- End rail of a tea tray, 426 × 300 outside. It joins two long rails of the same section at mitred corners. Measure from the tray's top and outer edge.
- Floor: plywood 3 thick, underside 56 down, its edge 15.5 in.
- Lattice and pan rim: 351 × 225, together 5.2 thick, resting with the lattice's top 5 down. They lift out.
- The pan's bowl starts 45 in and ends 50 down.
- Corner pins: 6 × 30, parallel to this rail, 26 in from the tray's end and 7 down, reaching from 12 to 42 in from the long side.
- Underneath, 65 down, a foam pad, 32 across this rail and 30 along it, has its middle 17 from one end and 1 outside the tray's edge.
- A hand may press on it with 100 N. It is seen in a sitting room.
- Two a year.

The tray is meant to look like furniture, so the rail is mahogany, routed as one moulding and lacquered dark. It is 300 long with 45 degree mitres.

The top is a flange 44 wide and 14 thick, with a flat 33 wide for a hand. With 100 N on the inner edge of that flat, 13 from the wall, and a hand 60 wide, the stress at the flange's root is 1,300/1,960 = 0.7 MPa. The wall has more to bear: behind the moulding's hollow it is only 9.4 thick, with its middle 17.7 from the load, which gives 1,770/884 = 2 MPa. At the floor's groove only 8.5 is left, with its middle 22.25 from the load: 2,225/723 = 3.1 MPa, if the floor gives no help. Woods of this weight tear across the grain at about 4, so it holds, but at the groove with a factor of only 1.3; the floor, glued in, adds to that. A rebate leaves a 7 mm ledge for pan and lattice. A groove 3.2 high and 5 deep takes the floor.

End grain glues badly at a mitre, so a dowel crosses each corner. Its 6.1 hole runs 17 deep in the middle of the flange's thickness, with almost 4 mm of wood above and below.

The underside is relieved by 5 mm between two feet, which end 60 from the rail's ends (53.5 long outside and 40 inside, for the mitre), and the inner 8.5 mm of the foam pad's width falls under a foot.

CAD program (CadQuery, mm):

```python
"""Short rail."""

import cadquery as cq

SLOT_PLAY, GLUE_PLAY = 0.2, 0.1
TRAY_W = 300
TRAY_H = 65
RAIL_WALL, RAIL_FLANGE, RAIL_FLANGE_T = 20, 44, 14
TRAY_BORDER, REBATE_AT, LATTICE_DROP, LATTICE_T = 33, 37, 5, 4
GROOVE_AT, FLOOR_DROP, FLOOR_T = 15, 56, 3
TRAY_FOOT_L, TRAY_FOOT_H = 60, 5
DOWEL_AT, DOWEL_DROP, DOWEL_START = 26, 7, 12
PAN_T = 1.2
REBATE_DROP = LATTICE_DROP + LATTICE_T + PAN_T
DOWEL_D = 6  # diameter; the hole is wider by GLUE_PLAY
DOWEL_L = 30  # length


def rail_section():
    """The moulding: x inward from the top's outer edge, y up, with the top at 0."""
    return (
        cq.Workplane("YZ")
        .moveTo(0, 0)
        .lineTo(0, -4)
        .threePointArc((1, -6.5), (3.5, -8))
        .lineTo(3.5, -11)
        .lineTo(6, -12)
        .threePointArc((9.5, -17), (10.5, -24))
        .threePointArc((7.5, -32), (7, -41))
        .polyline([
            (9, -42.5), (9, -45), (6.5, -47), (6.5, -TRAY_H), (RAIL_WALL, -TRAY_H),
            (RAIL_WALL, -FLOOR_DROP), (GROOVE_AT, -FLOOR_DROP),
            (GROOVE_AT, FLOOR_T + SLOT_PLAY - FLOOR_DROP), (RAIL_WALL, FLOOR_T + SLOT_PLAY - FLOOR_DROP),
            (RAIL_WALL, -RAIL_FLANGE_T), (RAIL_FLANGE, -RAIL_FLANGE_T), (RAIL_FLANGE, -REBATE_DROP),
            (REBATE_AT, -REBATE_DROP), (REBATE_AT, -LATTICE_DROP), (TRAY_BORDER, 0),
        ], includeCurrent=True)
        .close()
    )


def dowel_holes(length):
    """Mouth, direction and depth of a rail's two dowel holes; the dowels run along the short rails."""
    depth = DOWEL_START + DOWEL_L - DOWEL_AT + 1
    return [((s * (length / 2 - DOWEL_AT), DOWEL_AT, -DOWEL_DROP), (-s, 0, 0), depth) for s in (-1, 1)]


length = TRAY_W

rail = rail_section().extrude(length / 2, both=True)

# mitres
mitres = (
    cq.Workplane("XY")
    .polyline([(-length / 2, 0), (length / 2, 0), (length / 2 - 50, 50), (50 - length / 2, 50)])
    .close()
    .extrude(-TRAY_H)
)
rail = rail.intersect(mitres)

# relief between the feet
relief = (
    cq.Workplane("XY", origin=(0, 0, -TRAY_H - 20))
    .box(length - 2 * TRAY_FOOT_L, RAIL_FLANGE, TRAY_FOOT_H + 20, centered=(True, False, False))
    .edges("|Y")
    .fillet(TRAY_FOOT_H)
)
rail = rail.cut(relief)

for mouth, along, depth in dowel_holes(length):
    dowel = (
        cq.Workplane(cq.Plane(origin=mouth, xDir=(0, 1, 0), normal=along))
        .workplane(offset=-DOWEL_D)
        .circle((DOWEL_D + GLUE_PLAY) / 2)
        .extrude(depth + DOWEL_D)
    )
    rail = rail.cut(dowel)

result = rail
```
